- On top of a robot's turret, wires come up a central well and part toward two motors and the arm. This part forms the fixed walls of a box round them; a separate cover closes front and roof.
- Datum: swing axis at the turret's flat top; x back, y toward the arm's side.
- The well is 84 mm across; a foam plug shuts it round the wires, 1 mm below the turret's top. Two M6 threads lie at y 51, x 10 and 44.
- A motor's side stands at y −52.
- Outlets: one M16 and one M12 cable gland on each side for the motors, an M25 conduit gland toward the arm.
- Inside, an 18 mm bundle is clipped about 88 mm up. Its motor wires carry 220 V and lie here without their jackets.
- Outside, the 21 mm conduit needs a clip at y 152, 29 mm up, where its moving loop begins and tugs at it.
- Dust, spatter; 500 a year.

Three walls, a foot and a far clip mount can all come from one sheet, so the bracket is laser cut from 2.28 mm DC01, bent four times and painted. The holes for the glands, clips and screws are cut in the flat. With 220 V wires inside, the box must be earthed through the turret, and painted all over it would have no sure path. So the foot's underside is masked over its full width, from the bend to y 62, where the turret's milled top ends. Bare rings round the two M6 holes would not do, as the paint beside them would hold them off the turret. The three M4 threads are masked too, so that their screws earth the cover. A film of contact grease keeps the bare steel from rusting. The turret's designer is asked to leave its top bare under the foot, 50 by 24 mm, and the cover's designer to leave 10 mm bare round each screw hole, under the heads.

The back wall stands at y 34, and two wings, 140 mm high, run forward from it to about y −45, some 7 mm short of the motor. The wings hold the motor cables' glands and the inner clip; the back wall holds the conduit's gland.

From the foot of the back wall a strip 50 mm wide runs outward over the two M6 threads and turns up into a 44 mm flange. That flange holds the conduit where its loop starts, so the tugging goes into the turret and not into the gland. Slots beside the foot keep its bend from tearing the wall. They also leave two holes into the box, 2.5 mm wide and 7 mm high, and where the walls cross the well they pass 1 mm above its plug. Left open, these gaps would let in dust and spatter, so they are closed with a bead of silicone once the bracket is bolted down, when none can creep under the bare foot. Once the squeezed-out grease is wiped off, as silicone does not stick to it, the bead fills both slots and follows the walls and the foot's edge across the well. It is the neutral kind, as the acid kind rusts bare steel, and is laid anew whenever the bracket has been off. Two M4 threads in the back wall and one in a wing take the cover. The notches in the walls' top corners, which clear the cover's bends, would stay open by 1.5 mm under its roof, so each gets a dab of the same silicone once it is on, and a new one whenever the cover has been off.

The model, in build123d:

```python
"""Cable bracket."""

import math
from collections import namedtuple
from functools import cache
from build123d import *

X, Y, Z = Vector(1, 0, 0), Vector(0, 1, 0), Vector(0, 0, 1)
Holes = namedtuple("Holes", "at out d depth pitch through head ream", defaults=(0, False, None, False))  # head: counterbore (d, height above at)
Seat = namedtuple("Seat", "at out steps island", defaults=(0,))  # a stepped bore: (diameter, depth below at), each step but a spot face with a lead-in
Flat = namedtuple("Flat", "at out w h r high island", defaults=(0,))  # a milled face; island: a spigot left standing on it
PITCH = {3: 0.5, 4: 0.7, 5: 0.8, 6: 1, 8: 1.25, 10: 1.5}
CLEARANCE = {3: 3.4, 4: 4.5, 5: 5.5, 6: 6.6, 8: 9, 10: 11, 16: 18}
LEAD_IN = 0.5
STOCK = 3
SPOT_FACE = 2
PRESS = 0.012
DOWEL = (10, 28)
DOWEL_FIT = 0.02
HARD_DOWEL = (10, 30)  # ISO 8734, in the stop of axis 1
ZERO_PIN = 8  # with axis 1, 2 or 3 at zero, a gauge pin passes a reamed hole of one link into one of the other


def facing(at, out):
    """The plane through at that looks along out."""
    return Plane(origin=at, x_dir=Y if abs(out.X) > 0.01 else X, z_dir=out)


def polar(r, angle):
    return r * math.cos(math.radians(angle)), r * math.sin(math.radians(angle))


def bolt_circle(at, out, d, count, start=0):
    return [facing(at, out).from_local_coords(polar(d / 2, start + 360 * k / count)) for k in range(count)]


def tapped(at, out, size, depth, through=False, pitch=None):
    return Holes([Vector(p) for p in at], out, size, depth, pitch or PITCH[size], through)


def clear(at, out, size, depth, head=None):
    return Holes([Vector(p) for p in at], out, CLEARANCE[size], depth, through=True, head=head)


def reamed(at, out, d, depth, through=False):
    return Holes([Vector(p) for p in at], out, d, depth, through=through, ream=True)


SHOULDER_OUT = 192
SHOULDER_UP = 488
Servo = namedtuple("Servo", "frame pilot pcd screw flange shaft shaft_l key key_l stator brake length cap sockets")
SERVO_130 = Servo(130, 110, 145, 8, 13, 22, 55, 6, 25, 128, 168, 208, 88, ())
Cycloid = namedtuple("Cycloid", "od flange pcd count screw spigot depth body carrier face out_pcd out_count out_screw bore")
RV_1 = Cycloid(226, 50, 208, 16, 8, 190, 18, 0, 176, 69, 126, 9, 10, 54)
RV_2 = Cycloid(222, 20, 206, 16, 8, 190, 20, 186, 160, 50, 130, 12, 10, 44)
MODULE = 2
PINION_TEETH = 27
GEAR_TEETH = 90
MOTOR_1_Y = -MODULE * (PINION_TEETH + GEAR_TEETH) / 2
GEAR_BEARING = (60, 78, 10)
TUBE_SEAL = (50, 72, 8)
CORD, GROOVE = 2, (2.7, 1.6)  # O-ring cord; its groove, wide and deep
PLATE_RING = 126
WAY_RING = 12
Clip = namedtuple("Clip", "d screw end run arc")  # a P-clip: from the bundle to its screw and to its legs' end; the lining's straight and its arc
MAIN_CLIP = Clip(18, 18, 25.5, 8, 295)
ARM_CLIP = Clip(21, 20, 27.5, 8.6, 298)
CORNERS = [(1, 1), (-1, 1), (-1, -1), (1, -1)]
TURRET_FOOT = 246
ZERO_1_X = 161
BIG_PAD = (40, 28, 16, 14)
SHOULDER_PAD = (28, 28, 13, 20)
STOP_DOWEL, STOP_1_DOWEL = DOWEL[1] / 2 + 0.5, 18  # the dowels take the blow, the screws only hold a block down


def pad_threads(r, half, z, pad, lean=0):
    """Two threads in each end of an arc-shaped block; lean: by how much its ends are turned from the radius."""
    return {name: tapped([Vector(*polar(r, hand * half), z) + polar(i * pad[2] / 2, hand * (half + lean)) for i in (-1, 1)], Vector(*polar(1, hand * (half + lean + 90))), 4, 9)
            for name, hand in (("pads", -1), ("far_pads", 1))}


def moved_to(place, holes, z=0):
    return [(place * Pos(p.X, p.Y, z)).position for p in holes.at]


STOP_1_H = 38
STOP_1_W = 28
STOP_1_PAD = (-175, 19)
STOP_1_R = 124
STOP_1 = dict(
    screws=clear([(*polar(STOP_1_R, a), 0) for a in (134, 152, 162, 172, 188)], -Z, 8, STOP_1_H),
    dowels=reamed([(*polar(STOP_1_R, a), STOP_1_H) for a in (124, 143, 180)], Z, HARD_DOWEL[0] + DOWEL_FIT, HARD_DOWEL[1] + 1 - STOP_1_DOWEL),
    pads=tapped([(STOP_1_PAD[0] + i * BIG_PAD[2] / 2, -STOP_1_W / 2, STOP_1_PAD[1]) for i in (-1, 1)], -Y, 4, 9),
    far_pads=tapped([(STOP_1_PAD[0] + i * BIG_PAD[2] / 2, STOP_1_W / 2, STOP_1_PAD[1]) for i in (-1, 1)], Y, 4, 9))
STOP_2_R = 144
STOP_2_H = 36
STOP_2_HALF = 24
STOP_2_LEAN = 23
STOP_2_ANGLE = 257
STOP_2 = dict(
    screws=clear([(*polar(STOP_2_R, a), STOP_2_H - 11) for a in (-8, 0, 8)], Z, 10, STOP_2_H - 11, (17, 11)),
    dowels=reamed([(*polar(STOP_2_R + 2, a), 0) for a in (-14.5, 14.5)], -Z, DOWEL[0] + DOWEL_FIT, STOP_DOWEL),
    **pad_threads(STOP_2_R, STOP_2_HALF, 20, SHOULDER_PAD, STOP_2_LEAN))
TABLE_TOP = 366
CHEEK_NEAR, CHEEK_FAR, MOTOR_2_Y, PLATE_D, PLATE_T, RV_2_Y = -24, 38, -26, 180, 6, 22
PLATE_Y, PLATE_PILOT = MOTOR_2_Y + PLATE_T, (120, 6)  # the plate's spigot sits in a bore that is cut with the seat of reducer 2
TAIL_LUG, TAIL_LUG_Y = (-73, 532, 42, 18), 26
GEAR_ROOF = 299
SEAL_Z, GREASE_R, GEAR_COLLAR, END_FLOAT = 316, 77, 104, 0.3
DATUM_BORE = (66, 33)  # bored through with the seats of axis 1; the pilot of motor 1 is placed from it
SHOULDER = Vector(-SHOULDER_OUT, 0, SHOULDER_UP)
STOP_2_AT = Pos(SHOULDER + Y * CHEEK_FAR) * Rot(0, -STOP_2_ANGLE, 0) * Rot(-90, 0, 0)
ZERO_2 = Vector(TAIL_LUG[0] + 10, 0, TAIL_LUG[1]) - SHOULDER
TURRET = dict(
    foot=Flat((0, 0, TURRET_FOOT), -Z, 300, 300, 150, 8),
    reducer_1=Seat((0, 0, TURRET_FOOT), -Z, [(RV_1.spigot, 26)]),
    bearing=Seat((0, 0, GEAR_ROOF), -Z, [(GEAR_BEARING[1] + PRESS, GEAR_BEARING[2] + END_FLOAT), (TUBE_SEAL[1], SEAL_Z + TUBE_SEAL[2] - GEAR_ROOF), DATUM_BORE]),
    reducer_1_screws=tapped([p for p in bolt_circle((0, 0, TURRET_FOOT), -Z, RV_1.pcd, RV_1.count) if p.Y > 1 - RV_1.pcd / 2], -Z, 8, 17),  # none under the pinion
    stop_1=tapped(moved_to(Location(), STOP_1["screws"], TURRET_FOOT), -Z, 8, 17.5),
    stop_1_dowels=reamed(moved_to(Location(), STOP_1["dowels"], TURRET_FOOT), -Z, HARD_DOWEL[0] - DOWEL_FIT, STOP_1_DOWEL),
    stop_1_drifts=clear([(*polar(136, a), TURRET_FOOT) for a in (166, 178)], -Z, 4, 16),  # a drift through these knocks the block off its dowels
    zero_1=reamed([(ZERO_1_X, 0, TURRET_FOOT + 1)], -Z, ZERO_PIN, 12, True),
    motor_pad=Flat((0, MOTOR_1_Y - 4, TABLE_TOP), Z, 180, 144, 1, 6),
    bracket_pad=Flat((35, 10, TABLE_TOP), Z, 106, 130, 10, 6),
    motor_1=Seat((0, MOTOR_1_Y, TABLE_TOP), Z, [(SERVO_130.pilot, 8)]),
    motor_1_screws=tapped(bolt_circle((0, MOTOR_1_Y, TABLE_TOP), Z, SERVO_130.pcd, 4, 45), Z, 8, 18),
    bracket=tapped([(x, 51, TABLE_TOP) for x in (10, 44)], Z, 6, 12),
    plate=Seat(SHOULDER + Y * CHEEK_NEAR, -Y, [(PLATE_D, PLATE_Y - CHEEK_NEAR)], GEAR_COLLAR),
    plate_ring=Seat(SHOULDER + Y * PLATE_Y, -Y, [(PLATE_RING + 2 * CORD, GROOVE[1])], GEAR_COLLAR),
    motor_2_screws=tapped(bolt_circle(SHOULDER + Y * PLATE_Y, -Y, SERVO_130.pcd, 4, 45), -Y, 8, 16.5),  # blind, as grease lies behind
    grease_way=clear([SHOULDER + Y * (PLATE_Y + GROOVE[1]) + Z * GREASE_R], -Y, 10, 21, (WAY_RING + 2 * CORD, GROOVE[1])),
    grease=Holes([Vector(0, MOTOR_1_Y - 39, 308)], -Y, 10, 10, 1, True, (16, 2)),
    vent=Holes([Vector(83, 30, 317.5)], Z, 10, 12, 1, True, (16, 4)),
    cheek=Flat(SHOULDER + Y * CHEEK_FAR, Y, 250, 250, 125, STOCK),
    stop_face=Flat(SHOULDER + Vector(-26, CHEEK_FAR, -125), Y, 176, 88, 10, STOCK),
    reducer_2=Seat(SHOULDER + Y * CHEEK_FAR, Y, [(RV_2.od + 2, CHEEK_FAR - RV_2_Y), (RV_2.spigot, CHEEK_FAR - 1.5), (PLATE_PILOT[0], CHEEK_FAR - PLATE_Y)]),
    reducer_2_screws=tapped(bolt_circle(SHOULDER + Y * RV_2_Y, Y, RV_2.pcd, RV_2.count), Y, 8, 17),
    stop_2=tapped(moved_to(STOP_2_AT, STOP_2["screws"]), Y, 10, 23),
    stop_2_dowels=reamed(moved_to(STOP_2_AT, STOP_2["dowels"]), Y, DOWEL[0] - DOWEL_FIT, STOP_DOWEL),
    stop_2_drift=clear([(STOP_2_AT * Pos(*polar(STOP_2_R + 10, 4))).position], Y, 4, CHEEK_FAR + 4),
    zero_2=reamed([SHOULDER + ZERO_2 + Y * TAIL_LUG_Y], Y, ZERO_PIN, TAIL_LUG_Y + 3, True))
BRACKET_T, BRACKET_X, BRACKET_Y, BRACKET_H = 2.28, (-11.8, 66), (-45, 34, 152), (140, 44)  # inside the wings; their front, the back wall and the far flange; box and flange
BRACKET_FOOT, BRACKET_RELIEF, BRACKET_NOTCH = 50, (2.5, 7), 1.5  # the foot's width, and the slots beside it; room for the cover's bends; silicone closes slots and notches at assembly
CABLE_COVER_LIP = 20
CLIP_UP, LOOP_CLIP_X, LOOP_CLIP_TILT = (88, 29), 6, 45
Gland = namedtuple("Gland", "d thread_l flats high bore nut")  # M d x 1.5; bore: closed on its cable or conduit
POWER_GLAND = Gland(16, 8, 19, 23, 8.8, 22)
ENCODER_GLAND = Gland(12, 8, 15, 21, 4.6, 18)
CONDUIT_GLAND = Gland(25, 9, 30, 22, 22, 32)
CUT = Mode.SUBTRACT


def outline(corners):
    """A face inside corners (x, y, size): a positive size rounds the corner, a negative one chamfers it."""
    spots, edges, ends = [Vector(c[0], c[1]) for c in corners], [], []
    for k, corner in enumerate(corners):
        here, size = spots[k], corner[2] if len(corner) > 2 else 0
        back, on = (spots[k - 1] - here).normalized(), (spots[(k + 1) % len(spots)] - here).normalized()
        half = math.radians(back.get_angle(on)) / 2
        reach = size / math.tan(half) if size > 0 else -size
        ends.append((here + back * reach, here + on * reach, here + (back + on).normalized() * (size / math.sin(half) - size) if size > 0 else None))
    for k, (start, end, middle) in enumerate(ends):
        if (start - ends[k - 1][1]).length > 1e-5:
            edges.append(Edge.make_line(ends[k - 1][1], start))
        if (end - start).length > 1e-5:
            edges.append(Edge.make_line(start, end) if middle is None else Edge.make_three_point_arc(start, middle, end))
    return Face(Wire(edges))


def rect(w, h, r=0, at=(0, 0)):
    return [(at[0] + i * w / 2, at[1] + j * h / 2, r) for i, j in CORNERS]


def turned(profile, at=(0, 0, 0), along=Z):
    """A profile of (radius, height) revolved."""
    return Solid.revolve(Plane.XZ * outline(profile), 360, Axis.Z).transform_shape(facing(at, along).reverse_transform)


def prism(corners, plane, height, slope=0, edge=0):
    """An outline extruded from a plane, with draft and a rounded far edge."""
    way = plane.z_dir * math.copysign(1, height)
    solid = Solid.extrude(plane * outline(corners), way * abs(height))
    if slope:
        solid = solid.draft([f for f in solid.faces() if abs(f.normal_at().dot(way)) < 0.5], Plane(plane.origin, z_dir=way), slope)
    return solid.fillet(edge, solid.faces().sort_by(Axis(plane.origin, way))[-1].edges()) if edge else solid


def cutters(feature):
    """What the machine takes away for one feature."""
    if isinstance(feature, Flat):
        plane = facing(feature.at, feature.out)
        disc = feature.w == feature.h == 2 * feature.r
        room = Solid.make_cylinder(feature.r, feature.high + 0.5, plane) if disc else prism(rect(feature.w, feature.h, feature.r), plane, feature.high + 0.5)
        return [room.cut(Solid.make_cylinder(feature.island / 2, feature.high + 1, plane)) if feature.island else room]
    if isinstance(feature, Seat):
        profile, top = [], 0
        for d, depth in feature.steps:
            profile += [(d / 2 + LEAD_IN, -top), (d / 2, -top - LEAD_IN)] * (depth > SPOT_FACE) + [(d / 2, -depth)]
            top = depth
        return [turned([(feature.island / 2, 0.5), (profile[0][0], 0.5), *profile, (feature.island / 2, -top)], feature.at, feature.out)]
    r, depth = feature.d / 2, feature.depth + 0.5 * feature.through
    profile = [(0, feature.head[1] + 0.5), (feature.head[0] / 2, feature.head[1] + 0.5), (feature.head[0] / 2, 0), (r, 0)] if feature.head else [(0, 0.5), (r, 0.5)]
    profile += [(r, -depth)]
    if feature.pitch and not feature.through:  # the tap drill runs on by two pitches
        core, depth = r - feature.pitch / 2, depth + 2 * feature.pitch
        profile += [(core, -feature.depth), (core, -depth)]
    hole = turned(profile + [(0, -depth)])
    return [hole.moved(facing(p, feature.out).location) for p in feature.at]


def machine(features):
    """Cuts a piece's faces and seats, then its holes."""
    for feature in features.values():
        if not isinstance(feature, Holes):
            add(cutters(feature), mode=CUT)
    add([tool for feature in features.values() if isinstance(feature, Holes) for tool in cutters(feature)], mode=CUT)


MAIN_CLIP_AT = Plane((BRACKET_X[0], 0, CLIP_UP[0]), Y, X).location
LOOP_CLIP_AT = Plane((LOOP_CLIP_X, BRACKET_Y[2], CLIP_UP[1]), X, Y).location * Rot(0, 0, LOOP_CLIP_TILT)
WING_X, BACK_Y = (BRACKET_X[0] - BRACKET_T, BRACKET_X[1] + BRACKET_T), BRACKET_Y[1] + BRACKET_T  # the box's outside
BOX_GLANDS = {"power 1": (POWER_GLAND, (WING_X[1], -26, 120), X), "encoder 1": (ENCODER_GLAND, (WING_X[1], 12, 122), X),
              "power 2": (POWER_GLAND, (WING_X[0], -28, 64), -X), "encoder 2": (ENCODER_GLAND, (WING_X[0], -32, 34), -X), "arm": (CONDUIT_GLAND, (45, BACK_Y, 79), Y)}
BRACKET_CUTS = dict(screws=clear([(p.X, p.Y, BRACKET_T) for p in TURRET["bracket"].at], Z, 6, BRACKET_T),  # the foot's underside is bare of paint from its bend to y 62, for the earth
                    main=clear([(MAIN_CLIP_AT * Pos(MAIN_CLIP.screw, 0, -BRACKET_T)).position], -X, 6, BRACKET_T),
                    loop=clear([(LOOP_CLIP_AT * Pos(ARM_CLIP.screw, 0)).position], Y, 6, BRACKET_T),
                    lip=tapped([(x, BACK_Y, BRACKET_H[0] - CABLE_COVER_LIP / 2 - 1) for x in (4, 50)], Y, 4, BRACKET_T, True),  # no paint in these threads and the tab's: they earth the cover
                    tab=tapped([(WING_X[1], BRACKET_Y[0] + CABLE_COVER_LIP / 2 + 1, CABLE_COVER_LIP / 2)], X, 4, BRACKET_T, True),
                    **{name: Holes([Vector(at)], out, gland.d + 0.3, BRACKET_T, through=True) for name, (gland, at, out) in BOX_GLANDS.items()})


@cache
def make_cable_bracket():
    (left, right), (front, back, far), (tall, low), t = BRACKET_X, BRACKET_Y, BRACKET_H, BRACKET_T
    walls = [(left, front), (left, back, t), (right, back, t), (right, front + BRACKET_NOTCH), (right + t, front + BRACKET_NOTCH), (right + t, BACK_Y, 2 * t), (left - t, BACK_Y, 2 * t), (left - t, front)]
    foot = [(back, low), (back, 0, 2 * t), (far, 0, 2 * t), (far, low), (far - t, low), (far - t, t, t), (BACK_Y, t, t), (BACK_Y, low)]
    with BuildPart() as bracket:
        extrude(outline(walls), tall, Z)
        add(prism(rect(BRACKET_FOOT + 2 * BRACKET_RELIEF[0], 4 * t, at=((left + right) / 2, back)), Plane.XY, BRACKET_RELIEF[1]), mode=CUT)
        add(prism(foot, Plane.YZ.offset((left + right - BRACKET_FOOT) / 2), BRACKET_FOOT))
        fillet(bracket.edges().filter_by(Axis.Y).filter_by_position(Axis.Z, low - 1, low + 1), 8)
        with BuildSketch(Plane.YZ.offset(WING_X[0])):  # room for the cover's bends
            with Locations((back, tall)):
                Rectangle(4 * t, 2 * BRACKET_NOTCH)
            with Locations((front, tall)):
                Rectangle(2 * BRACKET_NOTCH, 2 * BRACKET_NOTCH)
        extrude(amount=WING_X[1] - WING_X[0], mode=CUT)
        machine(BRACKET_CUTS)
    return bracket.part


result = make_cable_bracket()
```
